Needed: the moving blade of a wire nipper built into the side of a pair of pliers, 20,000 a year, for soft steel wire in muddy, damp use. It turns on a 4.47 mm screw, the datum (x right, y toward the jaws), between cheeks 8.0 mm apart that end about 4 mm to the left, and shares that screw with a fixed blade 3.1 mm thick there, whose 10.4 mm long edge lies across the tool at (-14.0, -9.6). A second 4.47 mm screw starts at (1.6, -29.6) and swings 25° anticlockwise about a 5 mm screw at (13.3, -13.6); it must turn the blade 14° anticlockwise until the edges meet, and be stopped by the blade when it swings back, with up to 2.4 kN on the driving screw and 4.3 kN at the edge.

The driving screw's distance from the blade's own pivot changes as it swings, so the tail has a slanted slot, 4.6 mm wide and 9.8 mm long. The screw slides 4.8 mm along it. The slot's inner end stops the opening, and the other end leaves about 0.6 mm spare.

The blade is drop-forged in 16MnCr5, because it must be thin at the joint and wide at the edge. It flares to 10.4 mm outside the cheeks. At the joint it is milled to 4.7 mm, which fills the room beside the fixed blade, and the lap ends in a 3 mm radius.

The flanks stay as forged, with 5° of draft, so they need room for die shift. A hollow in the tail lets it pass the 5 mm screw by about 1.3 mm when shut. The case, about 59 HRC, serves both slot and edge. The edge is ground to a 70° wedge with a 0.15 mm land, 17 mm from the pivot.

CAD program (OpenSCAD, mm):

```openscad
/*
Front blade, drawn open.

The origin is the 5 mm main screw, with z = 0 midway between the cheeks; the blade's own pivot, the brief's datum, is at CUTTER_PIN.
*/

$fn = 96;

SHEET = 1.5;
WIDTH = 11;
STROKE = 25;  // the nipper's edges meet here
SMALL_HOLE = 4.5;  // M3.5
PIN_PLAY = 0.03;
CUTTER_PIN = [-13.3, 13.6];
DRIVE_PIN = [-11.7, -16];
BLADE_HALF = WIDTH / 2 - SHEET - 0.08;
// both edges lie at one reach from the cutter screw
EDGE_REACH = 17;
EDGE_ANGLE = 200.5;
EDGE_HALF = 5.2;
LAND = 0.15;
FLANK_LEAN = 8;
WEDGE = 70;
BEVEL = 4.5;
// the front blade levers the cut, so it is the thicker at the lap
DRAFT = 5;
LAP_Z = 0.8;
LAP_PLAY = 0.04;
LAP_R = 3;
FRONT_FLARE = [-22, -25.5];  // foot, crest
FRONT_SHOULDER = -25.5;
FRONT_OUTLINE = [  // x, y, corner radius
    [-26, 20.8, 1.5], [-28.8, 15.5, 12], [-30.4, 6.9, 0.9], [-28.4, 6.1, 0.9], [-26, 12, 2.5], [-18.4, 12, 5.5],
    [-16.3, -15, 20], [-16.9, -25.8, 4.5], [-7.3, -25.8, 4.5],
    [-6.9, -14, 20], [-7.6, -3, 12],  // a hollow keeps the forged flank off the main screw as the edges meet
    [-6.2, 6, 25], [-8.9, 20.8, 5]
];
NIP = 14;  // the stroke turns the front blade this far, by a slanted slot
SLOT_W = SMALL_HOLE + 0.1;
SLOT_SPARE = 0.5;
ARC_STEPS = 24;  // facets in each corner of the outline

function polar(length, angle) = length * [cos(angle), sin(angle)];

function turned(point, angle) = polar(norm(point), atan2(point.y, point.x) + angle);

function unit(v) = v / norm(v);

DRIVE_SHUT = CUTTER_PIN + turned(turned(DRIVE_PIN, STROKE) - CUTTER_PIN, -NIP);  // as it lies in the blade
SLOT_WAY = unit(DRIVE_SHUT - DRIVE_PIN);
SLOT_ENDS = [
    DRIVE_PIN + SLOT_WAY * (SLOT_W - SMALL_HOLE + PIN_PLAY) / 2,  // the inner end stops the opening
    DRIVE_SHUT + SLOT_WAY * SLOT_SPARE
];

// Counterclockwise outline with rounded corners, drawn in by inset.
function rounded(corners, inset = 0) =
    let (n = len(corners))
    [for (i = [0 : n - 1])
        let (
            before = corners[(i + n - 1) % n],
            corner = corners[i],
            after = corners[(i + 1) % n],
            heading = atan2(corner.y - before.y, corner.x - before.x),
            next_heading = atan2(after.y - corner.y, after.x - corner.x),
            turn = (next_heading - heading + 540) % 360 - 180,
            radius = sign(turn) * corner[2],  // negative in a hollow
            normal = heading - 90,
            centre = [corner.x, corner.y] - polar(radius / cos(turn / 2), normal + turn / 2)
        )
        for (k = [0 : ARC_STEPS])
            centre + polar(radius - inset, normal + turn * k / ARC_STEPS)];

// The outline at full size at z = 0, drafted both ways.
module drafted(corners, half, draft) {
    middle = rounded(corners);
    end = rounded(corners, half * tan(draft));
    n = len(middle);
    polyhedron(
        points = [
            for (p = end) [p.x, p.y, -half],
            for (p = middle) [p.x, p.y, 0],
            for (p = end) [p.x, p.y, half]
        ],
        faces = [
            [for (i = [0 : n - 1]) i],
            [for (i = [n - 1 : -1 : 0]) 2 * n + i],
            for (base = [0, n], i = [0 : n - 1])
                let (j = (i + 1) % n)
                [base + i, base + n + i, base + n + j],
            for (base = [0, n], i = [0 : n - 1])
                let (j = (i + 1) % n)
                [base + i, base + n + j, base + j]
        ],
        convexity = 6
    );
}

// A blade's forged form: drafted from the middle, and flared toward the edge.
module hook(outline, flare) {
    foot = flare[0];
    run = foot - flare[1];
    rise = EDGE_HALF - BLADE_HALF;
    flare_r = (run * run + rise * rise) / (2 * rise);  // tangent to the flat at the foot
    difference() {
        drafted(outline, EDGE_HALF, DRAFT);
        for (side = [0, 1])
            mirror([0, 0, side])
                hull()
                    for (x = [foot, 20])
                        translate([x, 0, BLADE_HALF + flare_r])
                            rotate([90, 0, 0])
                                cylinder(r = flare_r, h = 80, center = true);
    }
}

// Four points: down the wide bevel, across the land, and up the steep flank.
function cutting_edge() =
    let (
        flank = EDGE_ANGLE - 90 + FLANK_LEAN,
        start = CUTTER_PIN + polar(EDGE_REACH - LAND / 2, EDGE_ANGLE),
        end = CUTTER_PIN + polar(EDGE_REACH + LAND / 2, EDGE_ANGLE)
    )
    [start + polar(BEVEL, flank - WEDGE), start, end, end + polar(BEVEL, flank)];

module halved_blade(outline, flare, shoulder) {
    edge = cutting_edge();
    ahead = unit(edge[1] - (edge[0] + edge[3]) / 2) * 7;
    difference() {
        hook(outline, flare);
        // lap for the other blade
        translate([shoulder, 0, LAP_Z - LAP_PLAY / 2])
            rotate([90, 0, 0])
                linear_extrude(height = 100, center = true)
                    translate([LAP_R, LAP_R])
                        offset(r = LAP_R)
                            square([40 - 2 * LAP_R, WIDTH - 2 * LAP_R]);
        // bevels and pin hole
        linear_extrude(height = 2 * WIDTH, center = true)
            polygon([edge[0], edge[1], edge[2], edge[3], edge[3] + ahead, edge[0] + ahead]);
        translate(CUTTER_PIN)
            cylinder(d = SMALL_HOLE, h = 2 * WIDTH, center = true);
    }
}

// slot for the drive screw
module slot() {
    hull()
        for (end = SLOT_ENDS)
            translate(end)
                cylinder(d = SLOT_W, h = 2 * WIDTH, center = true);
}

difference() {
    halved_blade(FRONT_OUTLINE, FRONT_FLARE, FRONT_SHOULDER);
    slot();
}
```
